A swinging lock keeps 13 round frames in an open-fronted rack. It turns about an upright axis near the front edge of the right wall. Heights in mm above the feet, distances from that axis.
- Frames: radius 200, centres 193.1 left of and 160 behind the axis, at heights 31.5 to 153.
- Upper bearing: a 3.2 hole going down from 162 to 150.8, in a land 4.8 thick.
- Lower bearing: a 3.2 hole from 16 to 19. An arm under it, centred at height 10, works its stops and detents, moving 0.8 up and down. Above sit a washer, a spring and an M3 nut, between 19 and 29.5.
- The wall's front corner is 36 from the axis; the lock must swing round it.
- Shut, it stops 4° past the line to the frames' centre.
- Load: 90 N from the frames, towards the axis.
- Nothing above 182. Washed often.

One bent wire can be hinge, arms and bar together. I use 3 mm 301 spring wire in a C, tumbled and passivated. Taken as a plain beam over the 159 mm between the arms, the upright reaches about 800 MPa under 90 N, so it needs spring temper. A 2.5 mm wire would reach 1,380 MPa, and a thicker one would leave too little metal round the upper hole.

The arm length is set by the frames. Their centre is 250.8 mm from the axis, so a 49 mm arm leaves 250.8 − 49 − 1.5 − 200 = 0.3 mm at dead centre and 0.46 mm at the stop. It also clears the wall's corner by more than 11 mm.

The upper arm runs at 169, and its tip reaches 10 mm into the hole, 1.2 mm off the floor, so the wire can drop out of its detent. The lower tip ends at 30 with an M3 thread for the nut. All bends have a 6 mm centreline radius, twice the wire. The tips are chamfered.

The model, in CadQuery:

```python
"""Lock bail. Turns about z; the lower tip is threaded M3."""

import cadquery as cq

NOTCH_Z = 162
WIRE_D, BAIL_TOP, WIRE_CHAMFER = 3, 169, 0.4
BAIL_ARM = 49
BAIL_R = 2 * WIRE_D  # the tightest bend for spring wire
BAIL_IN = 10
BAIL_LOW = 10
LOWER_TIP = 30
UPPER_TIP = NOTCH_Z - BAIL_IN

path = (
    cq.Workplane("YZ")
    .moveTo(0, UPPER_TIP)
    .lineTo(0, BAIL_TOP - BAIL_R)
    .tangentArcPoint((BAIL_R, BAIL_R))
    .lineTo(BAIL_ARM - BAIL_R, BAIL_TOP)
    .tangentArcPoint((BAIL_R, -BAIL_R))
    .lineTo(BAIL_ARM, BAIL_LOW + BAIL_R)
    .tangentArcPoint((-BAIL_R, -BAIL_R))
    .lineTo(BAIL_R, BAIL_LOW)
    .tangentArcPoint((-BAIL_R, BAIL_R))
    .lineTo(0, LOWER_TIP)
)

bail = (
    cq.Workplane("XY", origin=(0, 0, UPPER_TIP))
    .circle(WIRE_D / 2)
    .sweep(path)
    .faces("%PLANE")
    .edges()
    .chamfer(WIRE_CHAMFER)
)

result = bail
```
